- Closes one side of a server lifter behind its mast, and ties mast, winch, handle and base together.
- Datum: x from the mast's front face to the rear, y from the centre plane, z from the floor.
- Front edge: on the upright's rear face, x = 114, outer face at y = 243. The panel closes in at 12 degrees towards the rear.
- Foot: on the base at z = 208, back to x = 398. Top tie at z = 1,654.
- Rear guard: lies in the slope from x = 308, z = 920 to x = 194, z = 1,651, and needs a seat at least 12 mm wide.
- Handle: 25.4 mm tube along the inner face, crossing the rear edge near z = 955 and 1,627.
- Housing sides lap its inner face by 10 mm below z = 917.
- Loads: 1.2 kN upward from the winch mount at z 624 to 847; 250 N sideways on the handle.
- 300 a year; the press brake folds up to 1,250 mm.

This is a large, thin piece whose loads run mostly in its own plane, so sheet suits it: 2.28 mm of S355, laser cut to the lines of its neighbours. The sideways pull on the handle is what bends it. I estimate under 100 MPa there, still to be tested.

The long sloping rear edge would be slack if left plain, and the guard needs a seat. One fold answers both: a flange 22 mm wide, turned inward in the guard's own slope, with a 3.5 mm inside radius. It runs only from z = 984 to 1,596, because the handle tube crosses the edge below and above it. That makes the fold about 620 mm long, half of what the brake can take.

The upper rear corner, which a hand can meet, is rounded to 8 mm. The front, lower and upper edges are welded to the mast, base and top tie.

CAD program (FreeCAD, mm):

```python
"""Far side panel."""

from math import acos, cos, hypot, radians, sin, tan

import FreeCAD as App
import Part
from FreeCAD import Vector

THIN = 1.9
PANEL = 2.28
MAST_D = 114.3
DECK_Z = 210
BEAM_TOP = DECK_Z - THIN
TOE_IN, PANEL_Y, PANEL_TOP = 12, 243, 1654  # the side panels close in toward the rear
PANEL_X = MAST_D + PANEL * sin(radians(TOE_IN))
PANEL_EDGE = ((398, BEAM_TOP), (308, 920), (194, PANEL_TOP - 3))
FOLD_Z, FOLD_W, FOLD_R = (984, 1596), 22, 3.5  # the rear edge is folded between the handle's ends


def panel_y(x, inset=0):
    """Half the width over the side panels at x, inset from their outer faces."""
    return PANEL_Y - (x - PANEL_X) * tan(radians(TOE_IN)) - inset / cos(radians(TOE_IN))


def between(a, b, z):
    """x at height z on the line through two (x, z) points."""
    return a[0] + (b[0] - a[0]) * (z - a[1]) / (b[1] - a[1])


def on_panel(x, z):
    return Vector(x, panel_y(x), z)


FOLD = [on_panel(between(*PANEL_EDGE[1:], z), z) for z in FOLD_Z]

# normal of the panel's outer face, pointing into the sheet
INWARD = Vector(-sin(radians(TOE_IN)), -cos(radians(TOE_IN)), 0)


def make_side_panel():
    # flat sheet
    outline = [*PANEL_EDGE, (PANEL_X, PANEL_TOP), (PANEL_X, BEAM_TOP)]
    points = [on_panel(x, z) for x, z in outline]
    panel = Part.Face(Part.makePolygon(points + points[:1])).extrude(INWARD * PANEL)
    top_x, top_z = PANEL_EDGE[2]
    corner = Vector(top_x, panel_y(top_x, PANEL / 2), top_z)
    edge = min(panel.Edges, key=lambda e: e.CenterOfMass.distanceToPoint(corner))
    panel = panel.makeFillet(8, [edge])

    # section across the fold: x into the panel, y into the sheet
    along = FOLD[1] - FOLD[0]
    length = along.Length
    along.normalize()
    section = App.Placement(FOLD[0], App.Rotation(INWARD.cross(along), INWARD, along, "ZXY"))

    run = PANEL_EDGE[1][0] - PANEL_EDGE[2][0]
    rise = PANEL_EDGE[2][1] - PANEL_EDGE[1][1]
    angle = acos(sin(radians(TOE_IN)) * rise / hypot(run, rise))
    outer = FOLD_R + PANEL
    setback = outer * tan(angle / 2)
    relief = min(2 * setback + PANEL, 8)

    def bend(r, a):
        """Point on the bend at radius r, turned by a from the panel."""
        return Vector(setback - r * sin(a), outer - r * cos(a), 0)

    # room for the bend, with reliefs at its ends
    notch = Part.makeBox(
        2 * setback, 4 * PANEL, length + 2 * relief, Vector(-setback, -2 * PANEL, -relief)
    )
    notch.Placement = section

    # bend and flange
    tip = Vector(-FOLD_W * cos(angle), FOLD_W * sin(angle), 0)
    outside = Part.Arc(bend(outer, 0), bend(outer, angle / 2), bend(outer, angle)).toShape()
    sides = Part.makePolygon([
        bend(outer, angle),
        tip,
        tip + Vector(PANEL * sin(angle), PANEL * cos(angle), 0),
        bend(FOLD_R, angle),
    ])
    inside = Part.Arc(bend(FOLD_R, angle), bend(FOLD_R, angle / 2), bend(FOLD_R, 0)).toShape()
    root = Part.LineSegment(bend(FOLD_R, 0), bend(outer, 0)).toShape()
    profile = Part.Wire([outside, *sides.Edges, inside, root])
    flange = Part.Face(profile).extrude(Vector(0, 0, length))
    flange.Placement = section

    return panel.cut(notch).fuse(flange).removeSplitter()


result = make_side_panel()
Part.show(result)
```
